An N plug on a surge arrester needs its centre pin, 10,000 times a year. The pin also connects to a gas tube behind it. Take the insulator's front face as zero, forward positive.

- The plug's reference plane is at 9.2 mm. The pin's shoulder must lie 5.33 to 5.84 mm behind that plane, and the pin must be 1.60 to 1.68 mm across. It enters a slotted socket whose hole is at least 5.33 mm deep.
- Up to the shoulder the line is 50 ohms in air, inside a 7.0 mm bore.
- The insulator offers a 2.3 mm bore down to -2.5 mm and 2.65 mm from there to -8 mm. Mating pushes the contact back, and unmating pulls it forward.
- A 1.5 mm lead, brazed into ceramic, reaches forward to -6.2 mm. It is plugged in blind as the housing is screwed together, and must not be strained.
- It carries 1.3 A of RF, and 10 kA in a surge.

A blind connection to a brittle tube calls for a sprung tail. I therefore turn the whole contact from phosphor bronze, slit its tail and gold plate it.

The tail is drilled 1.4 mm with a countersunk mouth that catches the lead. Two crossed slits, 0.4 mm wide and 5.2 mm long, leave four jaws of 2.3 mm outside diameter. Each gives way by 0.05 mm and has 0.17 mm of room in the insulator.

Ahead of the jaws, a solid 2.37 mm neck sits tight in the 2.3 mm bore. A 2.6 mm barb behind that bore resists pulling, and the step up to 3.04 mm resists pushing.

The 3.04 mm section makes 50 ohms in the 7.0 mm bore. It is 3.6 mm long, which puts the shoulder 5.6 mm behind the reference plane. The pin itself is 1.65 mm across and 5.0 mm long, with a 1.6 mm cone at the tip to find and open the socket.

The model, in OpenSCAD:

```openscad
// Pin contact. z = 0 is the insulator's front face, forward positive.
// LENGTH, PLANE_AT, PIN_AT and JOINT_AT count from the arrester's far end, where that face is at 38.8.

$fn = 96;

CONTACT_D = 3.04;
LENGTH = 49;
PLANE_AT = LENGTH - 1.0;  // the plug's reference plane
PIN_AT = PLANE_AT - 5.6;  // 5.33 to 5.84
PIN_D = 1.65;
PIN_L = 5.0;
PIN_TIP_D = 0.5;
PIN_TIP_L = 1.6;
FINE_EDGE = 0.15;
JOINT_AT = 30.8;
WIRE_D = 1.5;
INSULATOR_L = 8;
GRIP_L = 2.5;
TAIL_D = 2.37;  // in PTFE, 50 ohm inside a 7.8 bore, about 46 inside the 7.0 bore
TAIL_L = 7.7;
BARB_D = 2.6;  // catches behind the insulator's bore
BARB_L = 0.5;
JAW_D = 2.3;  // four spring jaws grip the electrode
JAW_BORE = WIRE_D - 0.1;
JAW_L = TAIL_L - GRIP_L;
SLIT_W = 0.4;
PIN_CONTACT_L = PIN_AT - JOINT_AT - INSULATOR_L;
BARB = [[JAW_D, -TAIL_L], [JAW_D, -GRIP_L - BARB_L], [BARB_D, -GRIP_L]];
PIN = [[CONTACT_D, PIN_CONTACT_L], [PIN_D, PIN_CONTACT_L], [PIN_D, PIN_CONTACT_L + PIN_L - PIN_TIP_L],
       [PIN_TIP_D, PIN_CONTACT_L + PIN_L]];
eps = 0.01;

// The solid of revolution of a closed [diameter, z] outline.
module turned(outline) {
    rotate_extrude()
        polygon([for (p = outline) [p[0] / 2, p[1]]]);
}

// Crossed slits, from z down.
module slits(z, length) {
    translate([0, 0, z])
        mirror([0, 0, 1])
            linear_extrude(length) {
                square([2 * CONTACT_D, SLIT_W], center = true);
                square([SLIT_W, 2 * CONTACT_D], center = true);
            }
}

// The jaws' bore, countersunk at its mouth.
module bore() {
    turned([
        [0, -TAIL_L - eps],
        [JAW_BORE + 2 * (FINE_EDGE + eps), -TAIL_L - eps],
        [JAW_BORE, -TAIL_L + FINE_EDGE],
        [JAW_BORE, -GRIP_L],
        [0, -GRIP_L]
    ]);
}

difference() {
    turned(concat(
        [[0, -TAIL_L]],
        BARB,
        [[TAIL_D, -GRIP_L], [TAIL_D, 0], [CONTACT_D, 0]],
        PIN,
        [[0, PIN_CONTACT_L + PIN_L]]
    ));
    bore();
    slits(-GRIP_L, JAW_L + eps);
}
```
